A service window in the side of a robot's forearm gives access to two motors and their plugs. It needs a removable cover that keeps out grinding dust, splashes and weld spatter.

Datum: the middle of the screw pattern; x along the forearm.

- Window: x −70 to +68, 58 mm high, centred.
- Flat machined face round it: to x ±81 and ±40 mm in height.
- Six M4 threads at x −64, 0 and +64, each at ±34 mm.
- A 1 mm rubber gasket lies under the cover.
- The forearm moves fast near clamps, so little may stand out.
- No load but the gasket's pressure and handling.
- A fitter opens it now and then with a hex key.
- 800 a year.

A flat window on a flat face needs only a flat cover. It is laser-cut from 5052-H32 aluminium, which is light at the end of a moving arm and doesn't rust where paint gets scratched. At 800 a year no press tool is needed for it.

The sheet is 2 mm thick, so with the gasket the cover stands only 3 mm off the arm. It measures 160 × 78 mm with 14 mm corners, which stays inside the machined face and laps the window by 10 mm or more on every side.

The six holes are 4.5 mm for M4 button screws, whose low heads catch little. The screws stand 64 mm apart along each long edge, so the thin sheet is pressed down in the middle too. Between hole and window 2.75 mm of sealing land remains.

The part in FreeCAD (millimetres):

```python
"""Cheek cover, drawn where it sits on the forearm: the middle of the screw pattern is at x = -266, z = 0.
Height runs along z, and the outer face looks toward -y, at y = -104."""

import FreeCAD as App
import Part
from FreeCAD import Vector

CLEARANCE = {3: 3.4, 4: 4.5, 5: 5.5, 6: 6.6, 8: 9, 10: 11, 12: 13.5, 16: 18}
CHEEK_OUT = -101
CHEEK_COVER = (-346, -186, -39, 39, 14)
CHEEK_COVER_THICK = 2
GASKET_THICK = 1
CHEEK_COVER_BOLTS = [(x, z) for x in (-330, -266, -202) for z in (-34, 34)]


def plate(corners, top, thick):
    """A flat piece whose top is that face."""
    x0, x1, z0, z1, r = corners
    box = Part.makeBox(x1 - x0, thick, z1 - z0, Vector(x0, top, z0))
    upright = [e for e in box.Edges if abs(e.BoundBox.YLength - thick) < 0.001]
    return box.makeFillet(r, upright)


def cleared(spots, d, top, grip):
    """The clearance holes of a screw joint."""
    return [Part.makeCylinder(CLEARANCE[d] / 2, grip + 1, Vector(x, top - 1, z), Vector(0, 1, 0))
            for x, z in spots]


grip = GASKET_THICK + CHEEK_COVER_THICK
top = CHEEK_OUT - grip
cover = plate(CHEEK_COVER, top, CHEEK_COVER_THICK)
cover = cover.cut(cleared(CHEEK_COVER_BOLTS, 4, top, grip))

result = cover
Part.show(result)
```
